We need a housing that carries an ankle's output bearing on the face of a link, in line with the reducer behind it. It takes 1.15 kN across the axis and a 100 Nm tilting moment.

Heights are from the link's face:
- The link has a 54 mm bore, which also centres the reducer.
- The reducer's thin steel cup, 50 mm outside, flexes as it runs and comes up through the bore to 0.7 mm.
- A hub 51 mm across turns above it, from 2 mm up.
- The crossed-roller bearing, 70 mm outside and 10 mm wide, starts at 4.5 mm. Its outer ring may be touched only outside 61.5 mm.
- A separate cap clamps the ring from above; its underside is at 9.6 mm.
- Eight M3 screws run from the link to the cap on a 78 mm circle, at 30 and 60° in each quarter.
- A plate on the link's side stands up to 5 mm. Its flat inner face is 38 mm from the axis, square to the line where a quarter starts.

Twenty a year.

Bearing and reducer must share an axis, so the housing takes its centre from the bore that centres the reducer: a 53.96 mm spigot, 2 mm long, enters it. Spigot and bearing seat are turned in 7075, and the lobes and holes milled afterwards.

From the link upward the bore opens in three steps:
- 52 mm leaves 1 mm all round the flexing cup.
- 61.5 mm clears the hub and the bearing's inner ring and seal.
- 70 mm, 5 mm deep, seats half of the bearing's width on a shoulder.

The top is at 9.5 mm, 0.1 mm under the cap, so the screws clamp the ring and not the housing.

The wall is 2.5 mm round the bearing, which leaves 0.5 mm to the plate on the link's side, with a lobe at each 3.4 mm screw hole. The tilting moment loads a screw with at most 4 × 100 / (8 × 0.078) = 0.64 kN.

CAD program (CadQuery, mm):

```python
"""Ankle bearing housing.

z = 0 is where the cup's boss meets the hub, 1.5 mm above the link's face; z points away from the link.
"""

import math
import cadquery as cq

CLEAR = {2.5: 2.9, 3: 3.4, 4: 4.5, 5: 5.5, 6: 6.6}
SLIP = 0.04  # off a pilot's diameter
LEAD_IN = 0.5
PILOT = 2
SHOULDER = 3
RACE_WALL = 2.5
RACE_LIP = 2
RACE_D, WIDE, LIP = 70, 10, 61.5  # RB4510 crossed rollers: outside, width, and outer shoulder

# reach: from the cup's mounting face to the circular spline. The link that houses the drive is wall thick, from seat to back.
REACH, COLLAR, WALL = 21.5, 8, 12
M, BORE, CUP, CAP = 3, 54, 50, 7
RACE_PCD = 78
RACE_ANGLES = [quarter + angle for quarter in range(0, 360, 90) for angle in (30, 60)]
HOLLOW = 4.2

SPLIT = SHOULDER + WIDE + RACE_LIP - CAP
SEAT = -REACH + COLLAR + WALL


def polar(r, angle):
    return r * math.cos(math.radians(angle)), r * math.sin(math.radians(angle))


def race_outline():
    """A thin ring with a lobe at each screw."""
    r, lobe = RACE_D / 2 + RACE_WALL, RACE_PCD / 2
    hollow = r + HOLLOW
    aside = math.degrees(math.acos((lobe**2 + hollow**2 - (M + HOLLOW) ** 2) / (2 * lobe * hollow)))

    def blend(angle, side):
        """The hollow beside a lobe: its middle, and its end on the lobe."""
        centre = cq.Vector(*polar(hollow, angle + side * aside), 0)
        to_lobe = (cq.Vector(*polar(lobe, angle), 0) - centre).normalized()
        to_ring = centre.normalized() * -1
        middle = centre + (to_lobe + to_ring).normalized() * HOLLOW
        return middle, centre + to_lobe * HOLLOW

    previous = RACE_ANGLES[-1] - 360
    outline = cq.Workplane("XY", origin=(0, 0, SEAT)).moveTo(*polar(r, previous + aside))
    for angle in RACE_ANGLES:
        middle_in, lobe_start = blend(angle, -1)
        middle_out, lobe_end = blend(angle, 1)
        outline = (
            outline.threePointArc(polar(r, (previous + angle) / 2), polar(r, angle - aside))
            .threePointArc(middle_in, lobe_start)
            .threePointArc(polar(lobe + M, angle), lobe_end)
            .threePointArc(middle_out, polar(r, angle + aside))
        )
        previous = angle
    return outline.close()


def bearing_housing():
    """Its pilot centres the output bearing on the bore that centres the circular spline."""
    inside, ledge = CUP + 2, SEAT + 2
    ring = (
        race_outline()
        .pushPoints([polar(RACE_PCD / 2, angle) for angle in RACE_ANGLES])
        .circle(CLEAR[M] / 2)
        .extrude(SPLIT - SEAT)
    )
    pilot = (
        cq.Workplane("XY", origin=(0, 0, SEAT - PILOT))
        .circle((BORE - SLIP) / 2)
        .extrude(PILOT)
        .faces("<Z")
        .chamfer(LEAD_IN)
    )
    # A bore with a lead-in.
    bore = (
        cq.Workplane("XZ")
        .polyline([
            (0, SEAT - PILOT),
            (inside / 2, SEAT - PILOT),
            (inside / 2, ledge),
            (LIP / 2, ledge),
            (LIP / 2, SHOULDER),
            (RACE_D / 2, SHOULDER),
            (RACE_D / 2, SPLIT - LEAD_IN),
            (RACE_D / 2 + LEAD_IN, SPLIT),
            (0, SPLIT),
        ])
        .close()
        .revolve(360, (0, 0, 0), (0, 1, 0))
    )
    return ring.union(pilot).cut(bore)


result = bearing_housing()
```
